A bench robot's forearm carries the wrist and its drive. x runs along the roll axis, y across. At x = 45 it meets a 48.25 mm spindle collar with two 4 mm dowels on a 36 mm circle, four M4 screws on 32.4 mm and a 20 mm wire bore. A fixed stop rib, 5.5 mm wide and 20° long, reaches to x = 47.75 at 30.5 mm radius; roll ends 1° beyond ±135°. The wrist, 54 mm wide, pitches at x = 250.7 in two 30 x 42 x 7 mm bearings with outer faces at y = ±36, and sweeps 71 mm. Its drive, 70 mm across, lies at x = 103.2 from y = -4 to 36, with a 42.3 mm square motor behind, and four 3 mm dowels and four M3 screws on 62 mm. A belt at y = 37.5 to 47.5 needs two sliding 23 mm idlers. A three-way gripper socket sits on top, under a cap with one M2 screw. The pitch axis's homing switch sits on the side at y = -36, on two M1.6 screws. A cover on each side, held by six M3 screws, hides motor and belt. Loads: 5 N m bending, 3.2 N m twist. Twenty yearly.

One printed piece holds drive, idlers and wrist bearings, so the belt's centres don't depend on a joint. I use PETG and print it on its side. The drive's bore and the bearing seats then stand upright, and the forearm's weight bends it along the layers. The seats are bored afterwards and the dowel holes reamed.

The body is 72 mm wide, which puts the bearings' faces flush with its sides. It is 80 mm high round the drive and tapers to 59 mm at the tip. The fork's gap of 55 mm leaves the wrist 0.5 mm a side, and reaches back 84.7 mm from the pitch axis, beyond the wrist's sweep. Each prong is 8.5 mm thick, so a 1.5 mm shoulder stops the bearing.

A chamber open to one side takes the motor, with slots underneath for air. Wires pass round the motor from the root. The idlers slide 3.5 mm each way in T-slots, and a groove of 292° in the root face takes the stop rib.

The model, in build123d:

```python
"""Forearm."""

import math
from dataclasses import dataclass, replace
from build123d import *

HERE, CUT = Location(), Mode.SUBTRACT
X, Y, Z = Vector(1, 0, 0), Vector(0, 1, 0), Vector(0, 0, 1)
SIDES = (-1, 1)
OVER = Rot(0, 180, 0)


def facing(origin, way, across=None):
    """A place whose z points along way."""
    return Plane(origin, x_dir=across or (Y if abs(Vector(way).X) > 0.9 else X), z_dir=way).location


def polar(radius, angle):
    return radius * math.cos(math.radians(angle)), radius * math.sin(math.radians(angle))


def circle(radius, angles, z=0, start=0):
    """Places on a circle, at the given angles or so many evenly spaced."""
    angles = [start + k * 360 / angles for k in range(angles)] if isinstance(angles, int) else angles
    return [Pos(*polar(radius, angle), z) for angle in angles]


def many(things):
    return things if isinstance(things, list) else [things]


def placed(frame, seats):
    return [frame * seat for seat in seats]


@dataclass
class Fixing:
    """Screws whose heads bear on the seats, z pointing outward. Their heat-set inserts begin grip below.
    They only hold the pieces together: torque passes by dowels in reamed holes."""
    d: float
    length: float
    grip: float
    seats: list
    insert: float = 6
    sunk: bool = False

    def on(self, frames):
        return replace(self, seats=[frame * seat for frame in many(frames) for seat in self.seats])


FOREARM = 250.7
LIMITS = {"J1": (-150, 150), "J2": (-55, 95), "J3": (-105, 75), "J4": (-135, 135), "J5": (-100, 100), "J6": (-180, 180)}
FIT = 0.2  # on the radius, where one print is pushed into another
PRESS = 0.04
SNUG = 0.02
LEAD = 0.5  # lead-in chamfer of seats and spigots
SLOT_NUT_X = (-4, 7.5)
SLOT_NUT = (8, 3.7)
BEARINGS = {  # bore, outside, width, grams
    "624": (4, 13, 5, 3), "688": (8, 16, 5, 4), "6801": (12, 21, 5, 6), "6802": (15, 24, 5, 7),
    "6806": (30, 42, 7, 24), "6808": (40, 52, 7, 33), "6809": (45, 58, 7, 40), "6811": (55, 72, 9, 83), "6814": (70, 90, 10, 135)}


@dataclass(frozen=True)
class Stepper:
    """A NEMA frame: the flange lies on z = 0, the shaft points up, its flat is at +y and the socket at -y."""
    name: str
    side: float
    length: float
    holes: float
    pilot: float
    pilot_height: float
    shaft: float
    reach: float
    caps: tuple
    torque: float
    amps: float
    grams: int
    shaft_grams: int
    plug: str


NEMA17 = Stepper("Motor 17", 42.3, 40, 31, 22, 2, 5, 24, (8, 9), 0.42, 1.7, 272, 8, "JST PH 4")
PLUGS = {"JST VH 4": (15.8, 8.5, 7), "JST XH 4": (12.3, 5.7, 5), "JST PH 4": (9.8, 4.5, 5)}  # width, height, depth in the socket


@dataclass(frozen=True)
class Core:
    """What turns in a reducer. Heights are from the motor's flange."""
    name: str
    main_bearing: str
    cam_bearing: str
    throw: float
    collar: float
    floor: float
    ring: tuple
    lid: float
    face: float
    shoulder: float
    disc: float
    lip: float
    pins: int
    pin: tuple
    pin_circle: float
    hole: float
    screw: int
    screw_circle: float


@dataclass(frozen=True)
class Reducer:
    """A cartridge of motor plate, two half rings and lid. Four screws close it and four more hold it in its link.
    Four dowels run through it and stand out by the length key, to pass the ring's torque into the link.
    The ring pins reach beyond the half rings, into plate and lid, by pin_seat."""
    name: str
    core: Core
    motor: Stepper
    lobes: int
    pin_circle: float
    radius: float
    screw_circle: float
    closing: tuple
    mounting: tuple
    dowels: tuple
    dowel: tuple
    key: float = 5
    pin: float = 4
    pin_seat: float = 0
    sunk_mounting: bool = True


SMALL = Core("Small", "6808", "6801", throw=1.2, collar=15, floor=6, ring=(13, 31), lid=39.5, face=40, shoulder=1.5, disc=6.5, lip=1.4,
             pins=6, pin=(3, 40), pin_circle=15.5, hole=7, screw=3, screw_circle=13)
R11 = Reducer("R11", SMALL, NEMA17, 11, 25, 35, 31, (70, 110, 250, 290), (20, 160, 200, 340), (9, 171, 189, 351), (3, 40), pin=3,
              sunk_mounting=False)


@dataclass(frozen=True)
class Stage:
    """A belt from a reducer's pulley to one that lies centres away along -y. Idlers: at (±x, y), one on each of its sides."""
    axis: str
    length: int
    teeth: tuple
    centres: float
    idlers: tuple
    sides: tuple = SIDES

    @property
    def ratio(self):
        return self.teeth[1] / self.teeth[0]

    def idler_seats(self, belt):
        """Under each idler, with x pointing along its slot into the belt."""
        return [belt * Pos(side * self.idlers[0], self.idlers[1], -IDLER_DROP) * Rot(0, 0, 90 + 90 * side) for side in self.sides]


J5_STAGE = Stage("J5", 430, (26, 26), 147.5, (20.3, -54))
PULLEY_FLANGE = 1.5
IDLER_DROP = 3
IDLER_TRAVEL = 3.5
T_SLOT, T_SLOT_LIP, T_SLOT_DEPTH, T_SLOT_BED = 5.2, 4, 9, 15
SWITCH_CASE = (12.8, 6.5, 5.8)
SWITCH_HOLES = 6.5
SWITCH_HINGE, SWITCH_LIFT, SWITCH_ARM, SWITCH_ROLLER = (-5.4, 5.3), 12.5, (10.8, 3.4), 4.8
CAM_RADIUS = 17
CAM_GAP = 0.2
MOTOR_VENT = 4  # width of the slots that cool the motor
SHORT_DOWEL = (4, 10)
STOP_LUG, STOP_HALF, STOP_GAP, OVERRUN = (5.5, 4), 10, 0.5, 1  # the roll axis, J4, meets the lug so many degrees beyond its limits
SADDLE, SADDLE_TUNNEL = (12, 5, 5), (5, 2.5)  # cable tie saddles
SWITCH_SCREWS = Fixing(1.6, 8, SWITCH_CASE[2], circle(SWITCH_HOLES / 2, 2, SWITCH_CASE[2]), 3)
ELBOW_RADIUS = 42
BULKHEAD = 10
J4_BEARING = "6809"
SPINDLE_BORE = 20
SPINDLE_X = (-33, 45)
J4_STOP_CIRCLE = 30.5
SPINDLE_SCREWS = Fixing(4, 50, 44, [seat * OVER for seat in circle(16.2, 4, SPINDLE_X[1] - 44, 45)])
SPINDLE_DOWELS = circle(18, 2, SPINDLE_X[1], 90)
FORE_ROOT, FORE_CREASE, FORE_HALF_HEIGHT, FORE_TIP_AT, FORE_TIP = 43, 102, 40, 247.5, 29.5
FORE_HALF = 36
FORE_OUT = 52
NOTCH_REAR, NOTCH_HALF, NOTCH_CORNER = 166, 27.5, 12
PORT_AT = 157
PORT_SIZE = (58, 16)
PORT_SEAT = 42
PORT_WELL, PORT_SOCKET = ((151.5, 162.5), (-14, 8), (0, 30)), (2.6, 8, 8.5)
CHAMBER = [(55, -26), (62, -35), (132, -35), (140, -24), (162.5, -24), (162.5, 24), (140, 24), (132, 35), (62, 35), (55, 26)]
ROOT_DUCT = [(54, 10), (59, 9), (64, 2), (65, -6), (76, -8), (76, -20), (55, -20), (54, -10)]  # (x, y)
ROOT_RIB = ((76, 79.5), (-30, -11), (-8, 8))
J5_BEARING = "6806"
J5_SWITCH_ANGLE = 205
J5_DRIVE = facing((FOREARM - J5_STAGE.centres, FORE_HALF - SMALL.face, 0), Y, -Z)
J5_IDLERS = J5_STAGE.idler_seats(J5_DRIVE * Pos(0, 0, SMALL.face + PULLEY_FLANGE))
FORE_VENTS, FORE_VENT_Y = range(70, 127, 8), (-32, -14)  # underneath
ALONG = facing((0, 0, 0), X)
ROOT_SADDLE = facing((ROOT_RIB[0][0], -21, 0), -X, -Y)
FORK_SADDLE, FORK_WELL = facing((195, SADDLE[2] - FORE_HALF, 8), -Y), (10, 19, 2)  # sunk flush
FORE_HOLES = [(x, up * z) for x, z in ((52, 34), (142, 30.5), (224, 25)) for up in SIDES]
FORE_SCREWS = {side: Fixing(3, grip + 4, grip, [facing((x, side * (FORE_HALF + grip), z), Y * side) for x, z in FORE_HOLES], 5)
               for side, grip in ((-1, 8), (1, 12))}
PORT_SCREWS = Fixing(2, 8, 4, [Pos(PORT_AT, 24, PORT_SEAT + 4)], 4)
PORT_PEG, PORT_PEG_SIZE = Pos(PORT_AT, -21, PORT_SEAT), (5, 3)  # under the cap's near end
WRIST_SIDES = {side: facing((0, 0, 0), Y * side) for side in SIDES}


def block(x, y, z, mode=Mode.ADD):
    """A box between two values on each axis."""
    with Locations((sum(x) / 2, sum(y) / 2, sum(z) / 2)):
        Box(*(abs(b - a) for a, b in (x, y, z)), mode=mode)


def boss(seats, d, z0, z1, mode=Mode.ADD):
    """A cylinder from z0 to z1 along the z of each seat."""
    with Locations(*[seat * Pos(0, 0, (z0 + z1) / 2) for seat in many(seats)]):
        Cylinder(d / 2, abs(z1 - z0), mode=mode)


def bore(seats, d, z0, z1):
    boss(seats, d, z0, z1, CUT)


def turned(profile, seat=HERE, mode=Mode.ADD):
    """A profile of (radius, z) revolved about the z of the seat."""
    with BuildPart(mode=Mode.PRIVATE) as ring:
        with BuildSketch(Plane.XZ):
            Polygon(*profile, align=None)
        revolve(axis=Axis.Z)
    add([place * ring.part for place in many(seat)], mode=mode)


def across(sketch, y0, y1, mode=Mode.ADD):
    """A sketch in (x, z), extruded from y0 to y1."""
    extrude(Plane.XZ.offset(-y0) * sketch, abs(y1 - y0), dir=(0, y1 - y0, 0), mode=mode)


def upright(sketch, z0, z1, mode=Mode.ADD):
    """A sketch in (x, y), extruded from z0 to z1."""
    extrude(Plane.XY.offset(z0) * sketch, abs(z1 - z0), dir=(0, 0, z1 - z0), mode=mode)


def pocket(seat, d, mouth, floor):
    """A round pocket with a lead-in at its mouth."""
    lead = math.copysign(LEAD, floor - mouth)
    turned([(0, mouth), (d / 2 + LEAD, mouth), (d / 2, mouth + lead), (d / 2, floor), (0, floor)], seat, CUT)


def insert_hole(thread):
    return thread + 1


def insert_holes(fixing, spare=1):
    """The holes for a fixing's heat-set inserts, with room under the screw's tip."""
    bore(fixing.seats, insert_hole(fixing.d), -max(fixing.grip + fixing.insert, fixing.length) - spare, -fixing.grip + 0.3)


def dowel_hole(d, pressed):
    return d - PRESS / 2 if pressed else d + SNUG


def dowel_holes(seats, dowel, pressed):
    """Half of each dowel is pressed in behind its seat; the next piece is pushed onto the other half."""
    d, length = dowel
    pocket(seats, dowel_hole(d, pressed), 0, (length / 2 + LEAD) * (-1 if pressed else 1))


def housing_bore(bearing):
    return BEARINGS[bearing][1] - PRESS


def shoulders(bearing):
    """Radii of the shoulders for a bearing's inner and outer ring."""
    inside, outside = BEARINGS[bearing][:2]
    step = max(1.4, (outside - inside) / 8)
    return inside / 2 + step, outside / 2 - step


def polygon(points):
    with BuildSketch() as outline:
        Polygon(*points, align=None)
    return outline.sketch


def rounded(width, height, corner, centre=(0, 0)):
    with BuildSketch() as outline:
        with Locations(centre):
            RectangleRounded(width, height, corner)
    return outline.sketch


def slot(start, end, width):
    with BuildSketch() as outline:
        SlotCenterPoint((Vector(start) + Vector(end)) / 2, end, width)
    return outline.sketch


def tie_saddle(seats):
    """A bridge for a cable tie: the bundle lies on it along the seat's x."""
    bottom = (Align.CENTER, Align.CENTER, Align.MIN)
    with Locations(*many(seats)):
        Box(*SADDLE, align=bottom)
        Box(SADDLE_TUNNEL[0], SADDLE[1], SADDLE_TUNNEL[1], align=bottom, mode=CUT)


def cartridge_seat(reducer, drive, mouth, wall):
    """The bore for a reducer, the opening for its motor in the wall behind, and the inserts and dowels that hold it."""
    motor, (plug, _, socket) = reducer.motor, PLUGS[reducer.motor.plug]
    pocket(drive, 2 * (reducer.radius + FIT), mouth, 0)
    extrude(drive * rounded(motor.side + 1.2, motor.side + 1.2, 3), -wall, mode=CUT)
    extrude(drive * rounded(plug + 2.6, 2 * socket + 2, 1, (0, -motor.side / 2)), -wall, mode=CUT)
    insert_holes(mounting_screws(reducer).on(drive))
    dowel_holes(*key_dowels(reducer, drive * OVER), pressed=False)


def idler_bed():
    return slot((-IDLER_TRAVEL, 0), (IDLER_TRAVEL, 0), T_SLOT_BED)


def t_slots(seats):
    """The groove in which an idler's nut slides, and the window at its inner end through which the nut goes in."""
    start, end, width = SLOT_NUT_X[0] - IDLER_TRAVEL, SLOT_NUT_X[1] + IDLER_TRAVEL, SLOT_NUT[0] + 2 * FIT
    window = end + SLOT_NUT_X[1] - SLOT_NUT_X[0] + 2 * FIT
    with BuildPart(mode=Mode.PRIVATE) as groove:
        upright(idler_bed(), 0, IDLER_DROP)
        block((start, end), (-T_SLOT / 2, T_SLOT / 2), (-T_SLOT_LIP, 0))
        block((start, end), (-width / 2, width / 2), (-T_SLOT_DEPTH, -T_SLOT_LIP))
        block((end, window), (-width / 2, width / 2), (-T_SLOT_DEPTH, 0))
        block((0, window), (-width / 2, width / 2), (0, IDLER_DROP))
    add([seat * groove.part for seat in seats], mode=CUT)


def bearing_seat(axis, size, mouth, floor, back):
    """A seat with a shoulder for the outer ring, and a hole through to the back of the wall."""
    pocket(axis, housing_bore(size), mouth, floor)
    bore(axis, 2 * shoulders(size)[1], floor, back)


def switch_seat(axis, z, angle, cam_radius):
    """The place of a switch on the face at z, with its roller just clear of the cam at that angle."""
    roller = Vector(SWITCH_HINGE) + Vector(SWITCH_ARM).rotate(Axis.Z, SWITCH_LIFT)
    return axis * Rot(0, 0, angle + 90) * Pos(-roller.X, -roller.Y - SWITCH_ROLLER / 2 - cam_radius - CAM_GAP, z)


def stop_arc(seat, radius, half_angle, gap=0, mode=Mode.ADD):
    """A gabled rib round the seat's z, to both sides of its x. With a gap, it is the groove in which such a rib runs."""
    half, height = STOP_LUG[0] / 2 + gap, STOP_LUG[1] + gap / 2
    with BuildPart(mode=Mode.PRIVATE) as rib:
        with BuildSketch(Plane.XZ), Locations((radius, 0)):
            Polygon((-half, 0), (half, 0), (half, height), (1, height + half - 1), (-1, height + half - 1), (-half, height), align=None)
        revolve(axis=Axis.Z, revolution_arc=2 * half_angle)
    add(seat * Rot(0, 0, -half_angle) * rib.part, mode=mode)


def stop_groove(seat, radius, axis):
    """Its ends keep the axis from winding up the wires."""
    stop_arc(seat, radius, LIMITS[axis][1] + OVERRUN + STOP_HALF, STOP_GAP, CUT)


J5_SWITCH = switch_seat(Pos(FOREARM, 0, 0) * WRIST_SIDES[-1], FORE_HALF, J5_SWITCH_ANGLE, CAM_RADIUS)


def mounting_screws(reducer):
    """From the lid right through the cartridge, into the link behind the motor plate."""
    grip = reducer.core.face - 5 if reducer.sunk_mounting else reducer.core.lid
    return Fixing(3, math.ceil(grip) + 5, grip, circle(reducer.screw_circle, reducer.mounting, grip), insert=5)


def case_dowels(reducer, z=0):
    return circle(reducer.screw_circle, reducer.dowels, z)


def key_dowels(reducer, face):
    """The ends of the case dowels that stand out of that face, as seats and size of dowels."""
    return [face * seat for seat in case_dowels(reducer)], (reducer.dowel[0], 2 * reducer.key)


def forearm_outline(inset=0):
    height, tip = FORE_HALF_HEIGHT - inset, FORE_TIP - inset
    run = FORE_TIP_AT - FORE_CREASE
    taper = math.degrees(math.atan2(height, run) - math.asin(tip / math.hypot(height, run)))
    dx, z = polar(tip, 90 - taper)
    with BuildSketch() as outline:
        with BuildLine():
            Polyline((FORE_TIP_AT + dx, z), (FORE_CREASE, height), (FORE_ROOT + inset, height), (FORE_ROOT + inset, -height),
                     (FORE_CREASE, -height), (FORE_TIP_AT + dx, -z))
            ThreePointArc((FORE_TIP_AT + dx, -z), (FORE_TIP_AT + tip, 0), (FORE_TIP_AT + dx, z))
        make_face()
    return outline.sketch


def port_outline():
    length, width = PORT_SIZE
    return slot((PORT_AT, (width - length) / 2), (PORT_AT, (length - width) / 2), width)


def forearm_fixings():
    return [SPINDLE_SCREWS.on(ALONG), SWITCH_SCREWS.on(J5_SWITCH), PORT_SCREWS, *FORE_SCREWS.values()]


chamber_floor = J5_DRIVE.position.Y - BULKHEAD + 2
with BuildPart() as forearm:
    across(forearm_outline(), -FORE_HALF, FORE_HALF)
    upright(rounded(200, 2 * NOTCH_HALF, NOTCH_CORNER, (NOTCH_REAR + 100, 0)), -FORE_OUT, FORE_OUT, CUT)
    upright(port_outline(), FORE_TIP, PORT_SEAT)
    # seat of the spindle, and the way of the wires round the J5 motor
    pocket(ALONG, 2 * (shoulders(J4_BEARING)[0] + FIT), FORE_ROOT, SPINDLE_X[1])
    dowel_holes(placed(ALONG, SPINDLE_DOWELS), SHORT_DOWEL, pressed=False)
    stop_groove(facing((ELBOW_RADIUS, 0, 0), X, -Z), J4_STOP_CIRCLE, "J4")
    bore(ALONG, SPINDLE_BORE, FORE_ROOT, ROOT_DUCT[0][0])
    upright(polygon(ROOT_DUCT), -SPINDLE_BORE / 2 - 1, SPINDLE_BORE / 2 + 1, CUT)
    across(polygon(CHAMBER), -FORE_HALF, chamber_floor, CUT)
    block(*ROOT_RIB)
    extrude(FORK_SADDLE * rounded(*FORK_WELL), SADDLE[2], mode=CUT)
    tie_saddle([ROOT_SADDLE, FORK_SADDLE])
    cartridge_seat(R11, J5_DRIVE, SMALL.face, BULKHEAD)
    # gripper port
    block(*PORT_WELL, CUT)
    boss(PORT_PEG, PORT_PEG_SIZE[0], 0, PORT_PEG_SIZE[1])
    with Locations((PORT_AT, 0, PORT_SEAT)):
        Box(PORT_SOCKET[0] + FIT, PORT_SOCKET[1] + FIT, 2 * PORT_SOCKET[2], mode=CUT)
        Box(PORT_SOCKET[0], PORT_SOCKET[1] - 1, 2 * (PORT_SEAT - PORT_WELL[2][1]), mode=CUT)
    for side in SIDES:
        bearing_seat(Pos(FOREARM, 0, 0) * WRIST_SIDES[side], J5_BEARING, FORE_HALF, FORE_HALF - BEARINGS[J5_BEARING][2], NOTCH_HALF)
    t_slots(J5_IDLERS)
    for x in FORE_VENTS:
        block((x - MOTOR_VENT / 2, x + MOTOR_VENT / 2), FORE_VENT_Y, (-FORE_HALF_HEIGHT, CHAMBER[1][1]), CUT)
    for fixing in forearm_fixings():
        insert_holes(fixing)

result = forearm.part
```
